Two jobs fall to this part of a belt tensioner: it keeps the swinging arm on its fixed shaft for life, and it presses steadily on the arm's plastic friction ring. Taking the ring's seat in the arm as zero, the ring's crown is 3 mm high at 19.5 mm radius, and the ring reaches out to 21.5 mm. The shaft has a shoulder at 3.2 mm, 19 mm across, and above it a soft steel neck of 16.5 mm, which is headed over to 19 mm. The arm's recess is 45 mm across. About 500 N is wanted on the ring, most of it still there after 0.4 mm of wear, and 2.1 N m of friction must not turn the part on the shaft. It should also keep dirt out of the pivot, at −40 to 120 °C. The line fits 200,000 a year.

A rigid washer would lose its grip with the first wear, so this is a disc spring. It is stamped from 0.5 mm C45 steel while soft, coned, then hardened, tempered and given a zinc coat.

The middle is flat out to 10 mm radius, where the shoulder and the riveted head clamp it. From there it slopes by 6° to a rim 44 mm across, which covers the whole ring and clears the recess. Free, it would hang 9.5 × tan 6° = 1.0 mm below the shoulder at the ring's crown. The crown is only 0.2 mm below it, so fitting bends the plate by 0.8 mm. I estimate 530 N from that, and 375 N after 0.4 mm of wear; both are to be tested.

The 16.5 mm eye has twelve round notches of 2 mm. The neck swells into them during riveting and locks the plate: 2.1 N m at 8 mm radius is only 22 N a notch. The closed disc, with no slots, also shuts the front of the pivot.

The part in CadQuery (millimetres):

```python
"""Clamp plate. A disc spring that also shuts the pivot's front. Fitted, its eye is tight on the shaft's shoulder and its rim lies level on the ring.

Z = 0 is the underside of the flat middle, which sits on the shoulder, 3.2 mm above the ring's seat in the arm.
"""

from math import radians, tan
import cadquery as cq

DRAFT = 0.75
PLATE_R, PLATE_T, CONE_R, CONE_ANGLE = 22, 0.5, 10, 6
EYE_R, TEETH, NOTCH_D, NOTCH_R = 8.25, 12, 2, 8


def lean(height, angle=DRAFT):
    return height * tan(radians(angle))


def section(*corners):
    """A half section about Z. Corners are (r, z), or (r, z, radius) where they are rounded."""
    points = [corner[:2] for corner in corners]
    half = cq.Sketch().polygon(points + points[:1])
    for r, z, *radius in corners:
        if radius:
            half = half.vertices(cq.selectors.NearestToPointSelector((r, z, 0))).fillet(*radius).reset()
    return half


def toothed_eye():
    return (
        cq.Workplane("XY")
        .circle(EYE_R)
        .extrude(PLATE_T)
        .polarArray(NOTCH_R, 0, 360, TEETH)
        .circle(NOTCH_D / 2)
        .extrude(PLATE_T)
    )


def plate_pressing():
    t, drop = PLATE_T, lean(PLATE_R - CONE_R, CONE_ANGLE)
    return section((0, 0), (CONE_R, 0, 4 * t), (PLATE_R, -drop), (PLATE_R, t - drop), (CONE_R + lean(t, CONE_ANGLE / 2), t, 5 * t), (0, t))


# Drawn free, as it is before riveting bends it
plate = (
    cq.Workplane("XZ")
    .placeSketch(plate_pressing())
    .revolve(360, (0, 0, 0), (0, 1, 0))
    .cut(toothed_eye())
)

result = plate
```
